Two pumps hang under the plastic tank of a spraying drone, and each needs something to hold it there.

Take the motor's front face and its shaft axis as datum:
- The face has a 22 mm spigot and four M4 threads at (±21, ±21) mm. The pump's body goes in front, and the same four screws hold it.
- The motor reaches 88 mm to the rear. It is 62 mm across, and 70 mm over its front 12 mm.
- The tank offers four M5 inserts whose faces lie in a plane 44.5 mm above the axis. They are 14.3 and 48.3 mm behind the front face, 40 mm to each side.
- Motor and pump weigh about 0.8 kg. Count on 4 g in a climb at full thrust with the tank empty.
- Leaks and spray will wet it.

2,000 a year.

The two faces stand square to each other, so one bend in a flat sheet joins them. At 2,000 a year laser and brake need no tool of their own. 5052-H32 bends without cracking and resists the chemicals; it is anodised as well.

The sheet is 2.28 mm thick. The upright plate lies between motor and pump, with a 22.3 mm hole round the spigot and four 4.5 mm holes. The foot turns back over the motor, to where the inserts are, and clears the motor's 70 mm front by 7 mm. Its holes are 6.4 mm for M5, which takes up the scatter of inserts in a plastic tank.

The plate widens from 66 to 96 mm at the bend. At 4 g, 31 N acts about 35 mm behind it: 1.1 N m, or about 21 MPa at the upper screw holes, its weakest section.

The model, in OpenSCAD:

```openscad
// Pump bracket. Z = 0 is the motor's front face; Z runs forward along the shaft's axis, and X up to the tank.

$fn = 96;

NUT_FLANGE = 1.5;
PUMP_DROP = 46;
BRACKET_T = 2.28;
PUMP_SCREW = 21;
PUMP_SPIGOT = 22;
PUMP_FOOT = [12, 46];
PUMP_FOOT_Y = 40;
SIDES = [-1, 1];

bend = PUMP_DROP - NUT_FLANGE - 2 * BRACKET_T;  // where the bend starts
half_width = PUMP_FOOT_Y + 8;
foot_length = PUMP_FOOT[1] + 8;
reach = 100;  // beyond the part on every side
eps = 1;

function unit(v) = v / norm(v);
function xy(p) = [p[0], p[1]];
function arc(c, r, from, sweep) =
    let (n = max(1, ceil(abs(sweep) * $fn / 360)))
    [for (i = [0:n]) let (a = from + sweep * i / n) c + r * [cos(a), sin(a)]];

// The points that round corner p, between its neighbours a and b, to radius r.
function corner(a, p, b, r) =
    let (
        u = unit(a - p),
        v = unit(b - p),
        half = acos(u * v) / 2,
        c = p + unit(u + v) * r / sin(half),
        start = p + u * r / tan(half) - c,
        way = cross(u, v) < 0 ? 1 : -1
    )
    arc(c, r, atan2(start[1], start[0]), way * (180 - 2 * half));

// An outline through points [x, y] or [x, y, corner radius].
module outline(points) {
    n = len(points);
    polygon([
        for (i = [0:n - 1])
            let (p = points[i])
            each len(p) > 2
                ? corner(xy(points[(i + n - 1) % n]), xy(p), xy(points[(i + 1) % n]), p[2])
                : [p]
    ]);
}

// The points and their mirror images in the X axis.
function about_x(half) = concat(half, [
    for (i = [len(half) - 1:-1:0])
        let (p = half[i])
        len(p) > 2 ? [p[0], -p[1], p[2]] : [p[0], -p[1]]
]);

// The bent sheet from the side, X across and Z up; its inner radius is the thickness.
module section() {
    t = BRACKET_T;
    polygon(concat(
        [[-reach, 0], [-reach, t]],
        arc([bend, -t], 2 * t, 90, -90),
        [[bend + 2 * t, -reach], [bend + t, -reach]],
        arc([bend, -t], t, 0, 90)
    ));
}

// The motor's plate, seen along Z.
module plate() {
    difference() {
        outline(about_x([
            [-33, 33, 18],
            [bend - 20, 33, 12],
            [bend - 6, half_width, 6],
            [bend + 2 * BRACKET_T + eps, half_width]
        ]));
        circle(d = PUMP_SPIGOT + 0.3);
        for (sx = SIDES, sy = SIDES)
            translate([sx * PUMP_SCREW, sy * PUMP_SCREW]) circle(d = 4.5);
    }
}

// The foot, seen along X, with its length running from the end of the bend.
module foot() {
    difference() {
        outline(about_x([
            [-2 * BRACKET_T - eps, half_width],
            [foot_length, half_width, 8]
        ]));
        for (x = PUMP_FOOT, side = SIDES)
            translate([x, side * PUMP_FOOT_Y]) circle(d = 6.4);
    }
}

module pump_bracket() {
    intersection() {
        rotate([90, 0, 0])
            linear_extrude(2 * (half_width + eps), center = true) section();
        translate([0, 0, -foot_length - BRACKET_T - eps])
            linear_extrude(foot_length + 2 * BRACKET_T + 2 * eps) plate();
        translate([0, 0, -BRACKET_T])
            rotate([0, 90, 0])
                linear_extrude(2 * reach, center = true) foot();
    }
}

pump_bracket();
```
